This block joins carriage, ball nut and load in an actuator. 300 a year; clean, dry.

Datum: centre of carriage top; +x toward the end plate, z up.

- Carriage: M4 threads 4.5 mm deep at x = ±10, y = ±22.5; ground side at y = 30.
- Nut: axis z = 15, body 20 x 23 mm; flange 37 mm, 24 mm over flats, 8 mm thick, facing +x. Four M4 screws on a 29 mm circle, 30° either side of horizontal. Shaft 12 mm.
- Load face: z = 37, centre x = 1.25; M5 on 37 x 24 mm, entering 8 mm; cross key 6.5 x 3 mm.
- Stop rod: 8 mm, at y = 25.5, z = 14. Its 13 mm buffers meet faces at x = ±4.5 with 1,300 N.
- Flag: 6.9 mm wide, centre x = −5.5, back y = −28.5, M3 at z = 18.5, entering 5 mm.
- Thrust 820 N.
- Room: x up to 27.5, y = −32 to 36.

Nut, load and stop all meet in one piece, so I mill it from solid 6061-T6, 50.5 x 64 x 40 mm overall, and anodise it.

A shoulder 4 mm wide reaches 3 mm down the carriage's ground side and squares the block. The flange sits in a slot 13 mm deep and 26 mm high, cut right across. Behind it, a 20.4 mm bore lets the nut centre itself before tightening, and a 14 mm passage clears the shaft.

Ways 15 mm high enter from both ends and leave a 9 mm lug with a 9 mm hole for the rod. Inside these ways the buffers have 1 mm all round to bulge, except where the nut's flange juts into the front one. There the last 1 mm of the buffer has only 0.5 mm at first touch, and 1 mm of squeeze draws it clear of the flange.

Three carriage screws sit at the bottom of deep counterbores, on 2 mm of metal. The fourth is behind the flag, where a deep counterbore would break into the M3 thread. It is a long screw seated at z = 31.2. A 7 mm recess, 1.5 mm deep, keeps the flag from turning.

The part in CadQuery (millimetres):

```python
"""Moving block."""

import math
import cadquery as cq

AXIS_Z = 41
LEAD_IN = 0.5
MOUTH = 0.25
PITCH = {2: 0.4, 2.5: 0.45, 3: 0.5, 4: 0.7, 5: 0.8}
CORE = {3: 2.5, 4: 3.3, 5: 4.2}
CLEAR = {2: 2.2, 2.5: 2.7, 3: 3.4, 4: 4.3, 5: 5.5}
COUNTERBORE = {3: 6, 4: 8, 5: 9}
SPARE_PITCHES = 2.5  # a blind hole is drilled this far past its thread


def around(circle, angles):
    """Points on a bolt circle about the X axis; the angles start at +Y."""
    return [(circle / 2 * math.cos(math.radians(a)), circle / 2 * math.sin(math.radians(a))) for a in angles]


def pattern(x, along, across):
    """Four points in a level rectangle about x."""
    return [(x + i * along / 2, j * across / 2) for i, j in ((-1, -1), (-1, 1), (1, 1), (1, -1))]


GUIDE_H = 16
CARRIAGE_X = -48.5
CARRIAGE_W = 60
CARRIAGE_HOLES = (20, 45)
SEAT_Z = 10
FLAG_X = -54
NUT_D = 20
NUT_L = 23
NUT_CIRCLE, NUT_ANGLES = 29, (30, 150, 210, 330)
BLOCK_Z = SEAT_Z + GUIDE_H
BLOCK_L, BLOCK_W, BLOCK_H = 50.5, 60, 37
BLOCK_BACK = -24
DATUM_W, DATUM_H = 4, 3  # a shoulder on the far side lies against the carriage's ground datum face, and squares the nut to the rail
BLOCK_SIDES = (-BLOCK_W / 2, BLOCK_W / 2 + DATUM_W)
BLOCK_FRONT, BLOCK_MID = BLOCK_BACK + BLOCK_L, BLOCK_BACK + BLOCK_L / 2
BORE_Z = AXIS_Z - BLOCK_Z
SLOT_H, SLOT_DEPTH = 26, 13
SLOT_X = BLOCK_FRONT - SLOT_DEPTH
NUT_SEAT_D, NUT_SEAT_L = NUT_D + 0.4, NUT_L + 1  # the nut centres itself on the screw before its flange is tightened
PASSAGE_D, NUT_THREAD = 14, 9.5
NUT_TAPS = around(NUT_CIRCLE, NUT_ANGLES)
KEYWAY_W, KEYWAY_DEPTH = 6.5, 3
LOAD_HOLES, LOAD_THREAD = pattern(BLOCK_MID, 37, 24), 9  # M5, for load screws that enter 8 mm at most
BLOCK_SCREWS = pattern(0, *CARRIAGE_HOLES)
LONG_SCREWS, SHORT_SCREWS = BLOCK_SCREWS[:1], BLOCK_SCREWS[1:]
BLOCK_SEAT_Z = 2  # the front counterbores open into the nut slot
LONG_SEAT_Z = 31.2  # the screw behind the flag is a long one, so that its counterbore ends above the flag's thread
RECESS_DEPTH = 1.5
FLAG_W = 7
FLAG_SCREW_Z = 18.5
FLAG_THREAD = 6
FLAG_TAP = (FLAG_X - CARRIAGE_X, -BLOCK_W / 2 + RECESS_DEPTH, FLAG_SCREW_Z)
STOP_Y, STOP_Z = 25.5, AXIS_Z - 1
BUFFER_D = 13
ROD_D = 8
LUG_T, LUG_HOLE, WAY_W = 9, ROD_D + 1, BUFFER_D + 2  # the ways to the lug leave a buffer room to bulge
WAY_ENDS = (STOP_Y, BLOCK_SIDES[1] + 1)


def drilled(d, thread):
    """Depth of the core hole under a blind thread."""
    return round(thread + SPARE_PITCHES * PITCH[d], 1)


def tapped(part, face, points, d, thread):
    """Blind metric threads at points on a face."""
    return (
        part.copyWorkplane(face)
        .pushPoints(points)
        .cskHole(d, d + 2 * MOUTH, 90, thread)
        .copyWorkplane(face)
        .pushPoints(points)
        .hole(CORE[d], drilled(d, thread))
    )


def block(xs, ys, zs):
    """A box between two limits on each axis."""
    return cq.Workplane(origin=(min(xs), min(ys), min(zs))).box(
        *(abs(b - a) for a, b in (xs, ys, zs)), centered=False
    )


def wide(width, middle=0):
    return middle - width / 2, middle + width / 2


near, far = BLOCK_SIDES
top = cq.Workplane("XY", origin=(0, 0, BLOCK_H))
nut_face = cq.Workplane("YZ", origin=(SLOT_X, 0, BORE_Z))
lug_face = cq.Workplane("YZ", origin=(LUG_T / 2, STOP_Y, STOP_Z - BLOCK_Z))
flag_face = cq.Workplane("XZ", origin=FLAG_TAP)

body = (
    block((BLOCK_BACK, BLOCK_FRONT), BLOCK_SIDES, (0, BLOCK_H))
    .union(block((BLOCK_BACK, BLOCK_FRONT), (CARRIAGE_W / 2, far), (-DATUM_H, 0)))
    .cut(block((SLOT_X, BLOCK_FRONT), BLOCK_SIDES, wide(SLOT_H, BORE_Z)))
    .cut(block(wide(KEYWAY_W, BLOCK_MID), BLOCK_SIDES, (BLOCK_H - KEYWAY_DEPTH, BLOCK_H)))
    .cut(block(wide(FLAG_W, FLAG_TAP[0]), (near, near + RECESS_DEPTH), (0, BLOCK_H)))
)
for side in (-1, 1):  # a way from each end to the stop lug
    body = body.cut(
        cq.Workplane("YZ", origin=(side * LUG_T / 2, sum(WAY_ENDS) / 2, STOP_Z - BLOCK_Z))
        .slot2D(WAY_ENDS[1] - WAY_ENDS[0] + WAY_W, WAY_W)
        .extrude(side * BLOCK_L)
    )
body = body.copyWorkplane(lug_face).pushPoints([(0, 0)]).hole(LUG_HOLE, LUG_T)
body = (
    body.copyWorkplane(nut_face)
    .pushPoints([(0, 0)])
    .cskHole(NUT_SEAT_D, NUT_SEAT_D + 2 * LEAD_IN, 90, NUT_SEAT_L)
    .copyWorkplane(nut_face)
    .pushPoints([(0, 0)])
    .hole(PASSAGE_D)
)
body = tapped(body, nut_face, NUT_TAPS, 4, NUT_THREAD)
body = (
    body.copyWorkplane(top)
    .pushPoints(SHORT_SCREWS)
    .cboreHole(CLEAR[4], COUNTERBORE[4], BLOCK_H - BLOCK_SEAT_Z)
    .copyWorkplane(top)
    .pushPoints(LONG_SCREWS)
    .cboreHole(CLEAR[4], COUNTERBORE[4], BLOCK_H - LONG_SEAT_Z)
)
body = tapped(body, top, LOAD_HOLES[:2], 5, LOAD_THREAD)
body = body.copyWorkplane(top).pushPoints(LOAD_HOLES[2:]).hole(5, LOAD_THREAD + 1)
body = tapped(body, flag_face, [(0, 0)], 3, FLAG_THREAD)

result = body
```
